A transfer cart's rear end needs a removable cover around equipment that stays on the frame. Datum: the cart's centre line, at floor level, seen from behind.

- Width to cover: 2,306, which includes the edges of the side covers. Height: from about 120 to 517.
- M8 threads at ±1,118 (z 138 and 490) and ±410 (z 152 and 476).
- A control box projects rearward: 600 wide, underside at z 247, top above the cover. On its left wall a holster stands out to 359 from the centre line, at z 297 to 327. A pendant hangs in it, down to z 167, on a spiral cable from a gland in the same wall; the gland stands out to 317. On the right wall a fan's grille stands out to 311.
- The cover must come off straight rearward with box and holster in place.
- A mains inlet and a breaker, centred 560 left at z 400, stay reachable. With their screw heads they take up 182 x 122.
- No load but knocks. 60 a year.

Straight removal means that the cover has to be open at the top around the box. I cut a notch 740 wide down to z 245. It passes the holster by 10 mm and the box's underside by 2. The pendant hangs 78 mm below the notch's edge, so it has to be lifted out first and laid on top of the cart, with its cable inside the notch. The notch is centred, though only the left side needs its full width. Its lower corners have a 60 radius, so the strip below has no sharp corner to tear from when the cover is carried.

That strip is 125 high and joins the two halves. In 3 mm S235 the cover weighs about 16 kg.

The notch edge stays 40 mm from the inner screws, so each half is held right beside the opening.

Inlet and breaker share one window of 200 x 140, which leaves 9 mm around the screw heads. They can stay wired when the cover comes off. The whole piece is one flat laser blank with eight 9 mm screw holes.

CAD program (build123d, mm):

```python
"""Rear skirt, seen from behind: x to the right of the centre line, y up from the sheet's middle, which lies 318.5 above the floor; z = 0 is the inner face."""

from build123d import *

SIDES = (-1, 1)  # left and right, or lower and upper
CLEAR = {3: 3.2, 4: 4.5, 5: 5.5, 6: 6.6, 8: 9, 10: 11, 12: 13.5, 16: 17.5, 20: 22}  # clearance holes of metric screws
WIDTH = 2300
DECK_Z = 720
DECK_T = 12
CHANNEL_H = 200
CHANNEL_T = 9
BEAM_TOP = DECK_Z - DECK_T
BEAM_FOOT = BEAM_TOP - CHANNEL_H
TUBE = 200
SKIRT_T, SKIRT_FOOT, SKIRT_TOP = 3, 120, BEAM_FOOT + CHANNEL_T
SKIRT_H, SKIRT_Z = SKIRT_TOP - SKIRT_FOOT, (SKIRT_TOP + SKIRT_FOOT) / 2
POST_Z = (BEAM_FOOT + SKIRT_FOOT) / 2
CORNER_INSET, CORNER_SPREAD, POST_AT, POST_SPREAD = 32, 176, 410, 162  # the skirts' screws
INLET_AT = (560, 400)
INLET_WINDOW = (200, 140)
BOX_H = 430
BOX_Z = 462
NOTCH_W, NOTCH_R = 740, 60  # the rear skirt comes off over the box, its gland and its holster
DOWN = (Align.CENTER, Align.CENTER, Align.MAX)


def holes(d, spots, plane=Plane.XY, depth=None):
    """Holes in the piece that is being built: right through, or blind from the plane downward."""
    with Locations(*[plane.location * Pos(*spot) for spot in spots]):
        Cylinder(d / 2, depth or 2 * TUBE, align=DOWN if depth else Align.CENTER, mode=Mode.SUBTRACT)


def flat(length, width, t, d=0, spots=()):
    """A plate or flat bar about its middle, with holes of one size."""
    with BuildPart() as plate:
        with BuildSketch():
            Rectangle(length, width)
        extrude(amount=t)
        if spots:
            holes(d, spots)
    return plate.part


def skirt_screws(span):
    """Along the skirt and above the floor."""
    return [(i * along, POST_Z + j * spread) for along, spread in ((span / 2 - CORNER_INSET, CORNER_SPREAD), (POST_AT, POST_SPREAD)) for i in SIDES for j in SIDES]


def skirt(length, span):
    return flat(length, SKIRT_H, SKIRT_T, CLEAR[8], [(x, z - SKIRT_Z) for x, z in skirt_screws(span)])


INLET_HOLE = (-INLET_AT[0], INLET_AT[1] - SKIRT_Z)

with BuildPart() as sheet:
    add(skirt(WIDTH + 2 * SKIRT_T, WIDTH))
    with BuildSketch():  # notch for the control box and window for the mains inlet and its breaker
        with Locations((0, BOX_Z - SKIRT_Z)):
            RectangleRounded(NOTCH_W, BOX_H + 4, NOTCH_R)
        with Locations(INLET_HOLE):
            RectangleRounded(*INLET_WINDOW, 8)
    extrude(amount=SKIRT_T, mode=Mode.SUBTRACT)

result = sheet.part
```
